This part ends a conveyor rail and holds one bearing of the drive roller. The rail is 40 mm wide and 80 mm high, with two M8 threads, 24 mm deep, in its end, on the middle of its width and 20 mm above and below mid-height. The roller's axis lies 27 mm beyond the rail's end at mid-height. Its 6002 bearing (15 × 32 × 9 mm) sits flush with the face beside the belt and must stop the roller from moving outward; the block at the roller's other end stops it the other way, after 0.6 mm of play. A 14.6 mm shaft goes on outward to a pulley. Belt and pulley together load the bearing with about 670 N at 37 rpm. A 4 mm end cap is held by two M4 screws, 33 mm above and below mid-height and 12 mm from the belt-side face. Cap included, the conveyor may go 65 mm past the rail. Yearly need: 60.

I mill the block from 6061 and bore the bearing seat on the same machine, since the seat is the one accurate feature. Sixty a year wouldn't repay a casting pattern. It continues the rail's 40 × 80 mm section for 58 mm, so with the cap it ends at 62 mm.

The seat is 32 mm H7 and exactly 9 mm deep, so its floor stops the bearing, and with it the roller, on the way outward. Nothing in this block holds the bearing the other way; the block at the roller's other end does, after 0.6 mm of play. The outer ring stands still under the load and may slide in. Behind it, a 26 mm relief keeps the floor off the turning inner ring, and a 16 mm hole clears the shaft.

Two M8 screws enter from the outer end. Their heads sit 30 mm deep, which leaves 28 mm of metal under them and 17 mm of an M8 × 45 in the rail. The head holes pass 4 mm behind the bearing seat's floor. The cap's M4 threads are 10 mm deep. The block is anodised, with the seat masked to keep its fit.

The model, in OpenSCAD:

```openscad
// Rear drive block.

$fn = 96;

CELL = 40;
HALF = CELL / 2;
CLEAR = 9;  // clearance hole, M8
PITCH = 0.7;  // M4
RUN_OUT = 3;  // pitches of core hole under a blind thread
CHAMFER = 0.5;  // lead-in of a seat
LENGTH = 1800;
ROLLER_X = 865;
CAP_T = 4;
BLOCK_L = 58;
BLOCK_SEAT = 28;
CAP_SCREW = [12, 33];
SIDE_X = LENGTH / 2 - CAP_T - BLOCK_L;
BEARING_BORE = 15;  // 6002-2RS, clearance C3
BEARING_D = 32;
BEARING_W = 9;
BEARING_RELIEF = 26;  // the shoulder touches the outer ring only
BOTH = [-1, 1];
CAP_HEAD = 13;  // head, M8
AXLE_IN = ROLLER_X - SIDE_X;  // the roller's axis, from the rail's end
EPS = 0.01;

function core_drill(size, pitch) = round(10 * (size - pitch + 0.01)) / 10;

// Holes start at the origin and go up along z.
module hole(d, deep) {
    translate([0, 0, -EPS])
        cylinder(d = d, h = deep + EPS);
}

// Blind thread, with the core hole that runs on under it.
module tapped_hole(size, pitch, deep) {
    hole(size, deep);
    hole(core_drill(size, pitch), deep + RUN_OUT * pitch);
}

// Fitting bore with a lead-in.
module seat(d, deep) {
    hole(d, deep);
    translate([0, 0, -EPS])
        cylinder(r1 = d / 2 + CHAMFER + EPS, r2 = d / 2, h = CHAMFER + EPS);
}

module counterbore(clear, head, sink, deep) {
    hole(clear, deep + EPS);
    hole(head + 1, sink);
}

module rounded(wide, high, radius) {
    offset(r = radius)
        square([wide - 2 * radius, high - 2 * radius], center = true);
}

// Butts on the rail's end at x = 0; z runs outward from the face beside the belt.
// Turned over, it serves the other side.
module rail_block() {
    difference() {
        rotate([90, 0, 90])
            linear_extrude(BLOCK_L)
                translate([0, HALF])
                    rounded(2 * CELL, CELL, 2);

        for (k = BOTH) {
            translate([BLOCK_L, k * HALF, HALF])
                rotate([0, -90, 0])
                    counterbore(CLEAR, CAP_HEAD, BLOCK_L - BLOCK_SEAT, BLOCK_L);
            translate([BLOCK_L, k * CAP_SCREW[1], CAP_SCREW[0]])
                rotate([0, -90, 0])
                    tapped_hole(4, PITCH, 10);
        }
    }
}

// H7: the standing outer ring slides in.
module bearing_seat(deep) {
    seat(BEARING_D, deep);
    hole(BEARING_RELIEF, deep + 2);
}

difference() {
    rail_block();
    translate([AXLE_IN, 0, 0]) {
        bearing_seat(BEARING_W);
        hole(BEARING_BORE + 1, CELL + EPS);
    }
}
```
